- Carries a worm wheel in an oil-filled case and brings its torque out to two chains.
- Datum: front face of the front bearing, distances backwards.
- Bearings: 6001 (bore 12 mm) from 0 to 8 mm; 6203 (bore 17 mm) from 56 to 68 mm.
- Worm wheel: bore 17 mm, hub from 18 to 56 mm, 5 mm keyway.
- Oil seal for a 17 mm shaft, 70 to 77 mm.
- Double sprocket: bore 15 mm, from 78.2 to 103.7 mm. A 4 mm shear pin crosses it at 93 mm and parts at 84 N m.
- A cover closes the space at 122 mm.
- Load: 38 N m. The chains pull about 520 N at 85 mm and, the opposite way, 1,550 N at 101 mm.
- Up to 85 rpm; 400 shafts a year.

The chains overhang the rear bearing, so bending governs. At its middle the moment is 1,550 × 39 − 520 × 23 = 48.5 N m, and on 17 mm that is 48.5 N m / 482 mm³ = 100 MPa. The pin's hole weakens the 15 mm end: 84 N m there gives about 165 MPa in shear. 42CrMo4 takes both, so the pin fails and not the shaft. It is turned, hardened and ground.

A 22 mm collar in front of the wheel locates it, and the rear bearing closes up behind its hub. Wheel and bearing share one 17.01 mm seat, with a 36 mm keyseat for the wheel.

Both slide on from the rear, so the seal's track is only 16.9 mm and they pass it without scratching it. The sprocket's seat is 14.97 mm and has no key; the cross pin alone drives it. A circlip groove behind the sprocket keeps it in place if the pin parts.

The part in OpenSCAD (millimetres):

```openscad
// Output shaft, along z, which points backwards. z = 0 lies 30 behind the brief's datum; names in y are places along z.

$fn = 96;

CIRCLIP_15 = [14.3, 1];  // DIN 471: groove, thickness
BEARING_6001 = [12, 28, 8];
BEARING_6203 = [17, 40, 12];
KEY = 5;
KEY_SEAT = 3;
tooth_w = 5.3;
out_front_y = -30;  // front faces of the output shaft's bearings
out_back_y = 26;
out_mouth_y = out_front_y + BEARING_6001[2];
sprocket_y = 48.2;
chain_y = [55, 71];
shaft_end_y = 78;
sprocket_end = chain_y[1] + tooth_w / 2;
shear_y = (chain_y[0] + chain_y[1]) / 2;
SHEAR_PIN_D = 4;  // nominal diameter: that of the drilled hole
pressed_d = 17.01;

// A round-ended seat for a key, on the +x side of a shaft along z.
module keyseat(r, z0, z1) {
    translate([r - KEY_SEAT, 0, 0])
        rotate([90, 0, 90])
            linear_extrude(KEY)
                hull()
                    for (z = [z0 + KEY / 2, z1 - KEY / 2])
                        translate([0, z]) circle(d = KEY);
}

// Points of a DIN 471 groove whose lower side is at z, in a shaft of radius r.
function clip_groove(clip, z, r) =
    let (root = clip[0] / 2, thick = clip[1] + 0.1)
    [[r, z], [root, z], [root, z + thick], [r, z + thick]];

wheel_hub_y = -12;
wheel_seat_d = 17;
wheel_key = [-11, 25];
seal_track_d = 16.9;  // h11, so that wheel and bearing pass over it without touching
seal_track_y = out_back_y + BEARING_6203[2];

front = 6.005;
seat = pressed_d / 2;
track = seal_track_d / 2;

// Half section of (radius, z) points, to revolve about z.
output_profile = concat(
    [
        [5.4, out_front_y],
        [front, out_front_y + front - 5.4],
        [front, out_mouth_y],
        [8, out_mouth_y],
        [8, out_mouth_y + 2],
        [11, out_mouth_y + 2],
        [11, wheel_hub_y],
        [seat, wheel_hub_y],
        [seat, seal_track_y],
        [track, seal_track_y],
        [track, sprocket_y - 1.2],
        [8, sprocket_y],
        [7.485, sprocket_y]
    ],
    clip_groove(CIRCLIP_15, sprocket_end, 7.485),
    [
        [7.485, shaft_end_y - 1],
        [6.5, shaft_end_y]
    ]
);

difference() {
    rotate_extrude()
        polygon(concat([[0, out_front_y]], output_profile, [[0, shaft_end_y]]));
    keyseat(wheel_seat_d / 2, wheel_key[0], wheel_key[1]);
    translate([10, 0, shear_y])
        rotate([0, -90, 0])
            cylinder(d = SHEAR_PIN_D, h = 20);
}
```
